The idler of a toothed-belt slide must be carried so that the belt can be tensioned. Sizes in mm, from the idler's centre; x points along the belt, z along the idler's upright axis.

- Idler 13.2 high over its hub, flanges 17.5 across. Both belt runs leave toward +x.
- Its shaft has a 5.6 head above and a 5.6 bush below, both pressed into this part. They meet the bearings at z ±6.6.
- The part slides along x in an end block, between guides 20.5 apart in y and 20.3 in z. The pocket's floor is at x -25.5, but the guides' inner ends stop the part at x -25.
- An M4 bolt comes through that floor on the centreline, reaches x -12.4, and pulls the part toward -x.
- A lock screw presses from above at x -16.
- It must move 5 toward +x for fitting the belt.
- Belt load toward +x: 200 N at rest, 320 N at peak.
- 5,000 a year.

Seen from the side this is a fork, the same all the way across, so it is sawn from a 6061-T6 profile. Only the holes are left to make. Both cheeks are reamed in line to 5.57 mm, which keeps the idler's axis square and presses on the 5.6 mm head and bush.

The block is 20 x 20 mm, with 0.25 mm of play a side in y and 0.15 mm in z. The fork's gap is 14.6 mm, so the hub clears each cheek by 0.7 mm, and its root clears the flanges by 0.75 mm. The cheeks are 2.7 mm thick and end 3.2 mm beyond the hole. At peak, 160 N on each gives 160 / (2 x 3.2 x 2.7) = 9 MPa in shear.

The solid back is 13.5 mm long and tapped M4 right through. The bolt holds by 10.6 mm of thread at working tension, and by 5.6 mm with the idler let forward.

CAD program (FreeCAD, mm):

```python
"""Pulley holder."""

import FreeCAD as App
import Part
from FreeCAD import Vector

LEAD_IN = 0.3
PIN_HOLE = 5.57
HOLDER_W, HOLDER_H, HOLDER_GAP = 20, 20, 14.6
HOLDER_BACK, HOLDER_ROOT, HOLDER_NOSE = -23, -9.5, 6  # from the idler's axis


def bore(d, deep):
    """A blind hole under z = 0, with a lead-in."""
    hole = Part.makeCylinder(d / 2, deep - LEAD_IN, Vector(0, 0, -deep))
    lead_in = Part.makeCone(d / 2, d / 2 + LEAD_IN, LEAD_IN, Vector(0, 0, -LEAD_IN))
    return hole.fuse(lead_in)


def holder_section():
    """The fork, along x and up z, about the idler's middle."""
    c = 0.6  # chamfer
    h, gap = HOLDER_H / 2, HOLDER_GAP / 2
    upper = [
        (HOLDER_ROOT, gap),
        (HOLDER_NOSE - c, gap),
        (HOLDER_NOSE, gap + c),
        (HOLDER_NOSE, h - c),
        (HOLDER_NOSE - c, h),
        (HOLDER_BACK + c, h),
        (HOLDER_BACK, h - c),
    ]
    lower = [(x, -z) for x, z in reversed(upper)]
    points = [Vector(x, 0, z) for x, z in upper + lower]
    return Part.Face(Part.makePolygon(points + points[:1]))


section = holder_section().translated(Vector(0, -HOLDER_W / 2, 0))
holder = section.extrude(Vector(0, HOLDER_W, 0))

# the two inner corners at the root of the fork
root_edges = [
    e for e in holder.Edges
    if abs(e.CenterOfMass.x - HOLDER_ROOT) < 1e-3 and abs(e.CenterOfMass.y) < 1e-3
]
holder = holder.makeFillet(0.6, root_edges)

holder = holder.cut(bore(PIN_HOLE, HOLDER_H).translated(Vector(0, 0, HOLDER_H / 2)))
holder = holder.cut(
    Part.makeCylinder(2, HOLDER_ROOT - HOLDER_BACK, Vector(HOLDER_BACK, 0, 0), Vector(1, 0, 0))
)

result = holder.removeSplitter()
Part.show(result)
```
